Design a cover for the floor fixings of a robot track. Each end of every sleeper has an anchor with a levelling screw 36 mm to either side of it, and people, brooms and trolleys knock against them.

Take the floor as zero height and the sleeper's end face as zero length. The sleeper is 150 mm wide and lies between 13 and 28 mm up. The anchor stands 82 mm in from the end, and the screws reach 60 mm up. The side of a tall beam rises 110 mm in. The end face has two M5 threads, 110 mm apart and 20.5 mm up.

Levelling may raise the sleeper by 17 mm. Fitters must be able to take the cover off to re-level. It carries no load but knocks. The shop is dusty, and floors are washed. We need 5,600 a year.

A box open at the bottom and toward the beam can be folded from one blank, so I make it of 3 mm DC01, laser-cut, bent, tumbled and powder coated. The 3 mm is there for the knocks.

The top is 160 mm up, well over the screws. It starts 2 mm from the beam, and the front slopes down at 70° to an upright toe. The toe lies flat on the sleeper's end and takes both M5 screws, so two screws free the whole cover.

The sides stand 154 mm apart inside, which clears the 150 mm sleeper by 2 on each side. They end 2 mm above the floor, so that the cover never rests on concrete. Because it hangs on the sleeper it rises with it, and at full levelling the gap below grows to 19 mm. The top has a 40 mm hole.

The model, in FreeCAD:

```python
"""Cover for a sleeper's floor fixings. z = 0 is the underside of its top, 157 above the floor;
x = 0 is its edge beside the beam, 108 in from the sleeper's end, and x runs out toward that end."""

import math
import FreeCAD as App
import Part
from FreeCAD import Vector


def polar(radius, angle):
    return radius * math.cos(math.radians(angle)), radius * math.sin(math.radians(angle))


GAUGE = 600
SLEEPER = (920, 150, 15)
FLOOR_PAD, PAD_GAP = (100, 140, 10), 3
BEAM = (100, 400)
FOOT_HEIGHT, FOOT_WIDTH, FOOT_TOP, FOOT_SLOPE, FOOT_WALL, FOOT_HOLE, FOOT_GAP = 160, 160, 65, 70, 3, 40, 2
SLEEPER_Z = FLOOR_PAD[2] + PAD_GAP
BEAM_OUTSIDE = (GAUGE + BEAM[0]) / 2


def polygon(points):
    """A face through corners (x, y, z)."""
    corners = [Vector(*p) for p in points]
    return Part.Face(Part.makePolygon(corners + corners[:1]))


def flat(outline, holes=()):
    """A flat of the bent sheet: corners (x, y), holes (x, y, d)."""
    solid = polygon([(x, y, 0) for x, y in outline]).extrude(Vector(0, 0, FOOT_WALL))
    for x, y, d in holes:
        solid = solid.cut(Part.makeCylinder(d / 2, FOOT_WALL + 2, Vector(x, y, -1)))
    return solid


def bend(length, angle):
    """A downward bend on an edge along x; its inside radius is the sheet's thickness."""
    section = polygon(((0, 0, 0), (length, 0, 0), (length, 0, FOOT_WALL), (0, 0, FOOT_WALL)))
    return section.revolve(Vector(0, 0, -FOOT_WALL), Vector(1, 0, 0), angle)


def past_bend(angle):
    """The frame of the flange beyond a bend."""
    return App.Placement(Vector(0, 0, 0), App.Rotation(Vector(1, 0, 0), angle), Vector(0, 0, -FOOT_WALL))


def edge_frame(start, stop):
    angle = math.degrees(math.atan2(stop[1] - start[1], stop[0] - start[0]))
    return App.Placement(Vector(start[0], start[1], 0), App.Rotation(Vector(0, 0, 1), angle))


def strip(length, height):
    """A rectangular flange."""
    return (0, 0), (0, -height), (length, -height), (length, 0)


TOE_BOLTS, TOE_CLEARANCE = ((-55, 0), (55, 0)), 5.5  # M5, ISO 273 holes
FOOT_HALF, FOOT_DROP = FOOT_WIDTH / 2 - 2 * FOOT_WALL, FOOT_HEIGHT - 2 * FOOT_WALL - FOOT_GAP
FOOT_REACH = SLEEPER[0] / 2 - BEAM_OUTSIDE - FOOT_GAP + FOOT_WALL
FOOT_RAMP = (FOOT_REACH - FOOT_TOP - 2 * FOOT_WALL) / math.cos(math.radians(FOOT_SLOPE))
FOOT_KNEE, FOOT_FACE = polar(FOOT_RAMP, FOOT_SLOPE)[1], 2 * FOOT_HALF - 2
FOOT_PLAN = ((0, -FOOT_HALF), (FOOT_TOP, -FOOT_HALF), (FOOT_TOP, FOOT_HALF), (0, FOOT_HALF))
FOOT_SIDE = ((0, 0), (0, -FOOT_DROP), (FOOT_REACH, -FOOT_DROP), (FOOT_REACH, -FOOT_KNEE), (FOOT_TOP + 7, -5), (FOOT_TOP, 0))
TOE_HEIGHT = FOOT_DROP - FOOT_KNEE
TOE_HOLES = [(FOOT_FACE / 2 + u, SLEEPER_Z + SLEEPER[2] / 2 - FOOT_GAP - TOE_HEIGHT + v, TOE_CLEARANCE) for u, v in TOE_BOLTS]


def make_foot():
    top = flat(FOOT_PLAN, [(FOOT_TOP / 2, 0, FOOT_HOLE)])

    # ramp and toe
    ramp_edge = edge_frame((FOOT_TOP, -FOOT_FACE / 2), (FOOT_TOP, FOOT_FACE / 2))
    ramp = ramp_edge * past_bend(FOOT_SLOPE)
    toe_edge = ramp * edge_frame((0, -FOOT_RAMP), (FOOT_FACE, -FOOT_RAMP))
    toe = toe_edge * past_bend(90 - FOOT_SLOPE)
    flanges = [
        bend(FOOT_FACE, FOOT_SLOPE).transformed(ramp_edge.toMatrix()),
        flat(strip(FOOT_FACE, FOOT_RAMP)).transformed(ramp.toMatrix()),
        bend(FOOT_FACE, 90 - FOOT_SLOPE).transformed(toe_edge.toMatrix()),
        flat(strip(FOOT_FACE, TOE_HEIGHT), TOE_HOLES).transformed(toe.toMatrix()),
    ]

    # sides
    other_side = [(FOOT_TOP - x, y) for x, y in reversed(FOOT_SIDE)]
    for start, stop, outline in ((FOOT_PLAN[0], FOOT_PLAN[1], FOOT_SIDE), (FOOT_PLAN[2], FOOT_PLAN[3], other_side)):
        edge = edge_frame(start, stop)
        flanges.append(bend(FOOT_TOP, 90).transformed(edge.toMatrix()))
        flanges.append(flat(outline).transformed((edge * past_bend(90)).toMatrix()))

    return top.multiFuse(flanges).removeSplitter()


result = make_foot()
Part.show(result)
```
